One end of a hanging cable loop moves with a robot's lift, at up to 500 mm/s over 250 mm. This bracket holds that end out from the side of the carriage.

Datum: the carriage's vertical side face, and the vertical plane, square to it, against which the cables are clamped.
- The cable clamp is 48 wide, 16 high and 18 thick. Its middle is 46 mm out from the side face. It has two M3 screws 41 mm apart, level with each other, and nuts behind.
- The side face has two M4 threads at the clamp's height, 16 and 32 mm behind the clamping plane.
- A fixed post stands 76.5 mm out from the side face.
- The loop pulls down with less than 10 N, and the pull changes with each stroke.
- No paint, and no edge that wears the cables. 100 a year.

The load hangs 46 mm out, so the sheet stands on edge under it. An angle of 2 mm stainless 304, 24 mm high, has a section modulus of 2 x 24² / 6 = 192 mm³, less 1% for its rounded edges; 10 N at 46 mm stresses it by 2.4 MPa. Lighter sheet would bear this too, but would flex when the clamp is drawn up.

It is laser-cut and folded once, on a 2 mm inside radius. The clamp's leg is 70 mm long. It backs the whole clamp and ends 6.5 mm short of the fixed post. The other leg is 40 mm long and lies flat on the carriage, with 8 mm beyond its second screw.

All holes are clearance holes, 3.4 and 4.5 mm. The sheet is bare, so nothing can flake off near the moving cables.

The cables lie on the clamp's leg and cross its upper and lower edges, 4 mm beyond the clamp, where they would chafe on square edges. So the sheet's four long edges, two on each face, are rounded to a radius of 0.5 mm after cutting, before the sheet is folded. All other edges are deburred.

CAD program (build123d, mm):

```python
"""Loop bracket. Holds the moving leg of the cable loop.
The carriage's side face is x = -60, with the clamp out towards -x; the clamping plane is y = 10, with the carriage's screws behind it towards +y; z = 0 is the clamp's middle height."""

from build123d import *

def grid(dx, dy, x=0.0, y=0.0):
    """The corners of a rectangle; two points if one side is 0."""
    return list(dict.fromkeys((x + i * dx / 2, y + j * dy / 2) for i in (-1, 1) for j in (-1, 1)))


CLEARANCE = {2.5: 2.9, 3: 3.4, 4: 4.5, 5: 5.5, 6: 6.6, 8: 9}  # ISO 273 medium
TABLE_W = 120
LOOP_X = -106
LOOP_MOVING_Y = 10
CLAMP = (48, 18, 16)
CLAMP_SCREWS = 41
LOOP_BRACKET_T = 2
LOOP_BRACKET_SCREWS = (26, 42)
TOP = (Align.CENTER, Align.CENTER, Align.MAX)


def facing(way, points):
    """Places on a face that looks along way."""
    return [Location(Plane(p, z_dir=way)) for p in points]


def drill(places, d, depth):
    with Locations(*places):
        Cylinder(d / 2, depth, align=TOP, mode=Mode.SUBTRACT)


def slab(sketch, z0, z1, mode=Mode.ADD):
    extrude(Pos(0, 0, z0) * sketch, amount=z1 - z0, dir=(0, 0, 1), mode=mode)


def folded(points, t, radius):
    """The section of a sheet that is bent along a centre line, with that inside radius."""
    line, sides, bends = [Vector(*p) for p in points], ([], []), []
    for k, p in enumerate(line):
        before, after = (p - line[k - 1]) if k else (line[1] - p), (line[k + 1] - p) if k < len(line) - 1 else (p - line[k - 1])
        a, b = (Vector(-v.Y, v.X).normalized() for v in (before, after))
        for side, way in zip(sides, (1, -1)):
            side.append(p + (a + b) * (way * t / 2 / (1 + a.dot(b))))
            if 0 < k < len(line) - 1:
                bends.append((side[-1], radius + t * (before.cross(after).Z * way < 0)))
    with BuildSketch() as sketch:
        Polygon(*sides[1], *sides[0][::-1], align=None)
        for corner, r in bends:
            fillet(sketch.vertices().sort_by_distance(corner)[0], r)
    return sketch.sketch


t, face = LOOP_BRACKET_T, LOOP_MOVING_Y
with BuildPart() as part:
    slab(folded([(LOOP_X - CLAMP[0] / 2, face + t / 2), (-TABLE_W / 2 - t / 2, face + t / 2), (-TABLE_W / 2 - t / 2, LOOP_BRACKET_SCREWS[1] + 8)], t, t), -12, 12)
    drill(facing((0, -1, 0), [(x, face, 0) for x, _ in grid(CLAMP_SCREWS, 0, LOOP_X)]), CLEARANCE[3], t)
    drill(facing((-1, 0, 0), [(-TABLE_W / 2 - t, y, 0) for y in LOOP_BRACKET_SCREWS]), CLEARANCE[4], t)
    fillet(part.edges().filter_by(Axis.X).sort_by(SortBy.LENGTH)[-4:], 0.5)  # the long edges, on round the bend: the cables cross them

result = part.part
```
